- Ties the two seat rails of a chair frame together near the front, carries the seat, and holds the front end of the backrest's bar.
- All sizes are from the middle of the frame in the plane of the rails' axes, x forward.
- Rails: steel tubes, 22.2 mm outside, axes at y ±178 where x is 100, spreading 9° each toward the front.
- Seat: a flat wooden underside 4.7 mm below the plane, with M6 screws from below at x 100, y ±125.
- Bar: flat steel, pressed up from below by an M8 screw at x 100, y 0. Its top must pass at least 1 mm under another 22.2 mm tube in the same plane.
- Keep between x 85 and 130.
- Load: 1,600 N, spread along it by the seat.
- 3,000 a year.

A flat bar gives the seat and the back's bar one true face each. Stock S355 of 25.4 × 7.94 mm fits between them: with its top 4.7 mm below the plane, its underside lies 12.6 mm below, and the bar clears the other tube by 1.5 mm.

The weakest place is the M8 hole, with (25.4 − 8) × 7.94²/6 = 183 mm³. Taking the welded ends as half fixed, the moment is 1,600 × 357/12 = 48 N·m, or 260 MPa of 355. The real fixity is to be tested.

The ends are coped to the tubes and reach under them to 4 mm from their axes. The seat screws pass through 7 mm holes. The middle hole is tapped M8, and the full thickness gives one diameter of thread, so no nut is needed. The holes are drilled after welding, when the rails can no longer pull them out of place.

CAD program (CadQuery, mm):

```python
"""Front cross member. A flat bar, coped to the rails and welded under them; the seat lies on it, and the back bar is screwed to it."""

import cadquery as cq

TUBE_D = 22.225
RAIL_APEX, RAIL_CORNER = cq.Vector(302, 211), cq.Vector(-157, 137)  # in the rails' plane: two points on the left rail's axis, ahead of this member and behind it
MEMBER_W, MEMBER_T, MEMBER_INSET = 25.4, 7.938, 4  # 1 x 5/16 inch flat, which ends short of the rails' axes
MEMBERS = {"front": (100, 125), "rear": (-80, 95)}  # a cross member's x and its seat screws' y
M6_HOLE = 7
BAR_M = 8
BAR_CLEAR = 1.5
BAR_Z = -TUBE_D / 2 - BAR_CLEAR  # the bar's top face passes under the frame's rear run
RAIL = (RAIL_APEX - RAIL_CORNER).normalized()
REACH = 260  # half the size of a cutting body


def rail_y(x):
    return RAIL_CORNER.y + (x - RAIL_CORNER.x) * RAIL.y / RAIL.x


which = "front"

x, seat_y = MEMBERS[which]
rear, front = x - MEMBER_W / 2, x + MEMBER_W / 2
rear_half, front_half = rail_y(rear) - MEMBER_INSET, rail_y(front) - MEMBER_INSET

# Square to a seat rail.
rail = (
    cq.Workplane(cq.Plane(origin=RAIL_CORNER, normal=RAIL))
    .circle(TUBE_D / 2)
    .extrude(2 * REACH)
)

member = (
    cq.Workplane("XY", origin=(0, 0, BAR_Z))
    .polyline([(rear, -rear_half), (front, -front_half), (front, front_half), (rear, rear_half)])
    .close()
    .extrude(MEMBER_T)
    .cut(rail)
    .cut(rail.mirror("XZ"))
)

member = (
    member.faces(">Z")
    .workplane(origin=(0, 0, 0))
    .pushPoints([(x, -seat_y), (x, seat_y)])
    .hole(M6_HOLE)
    .pushPoints([(x, 0)])
    .hole(BAR_M)  # tapped M8
)

result = member
```
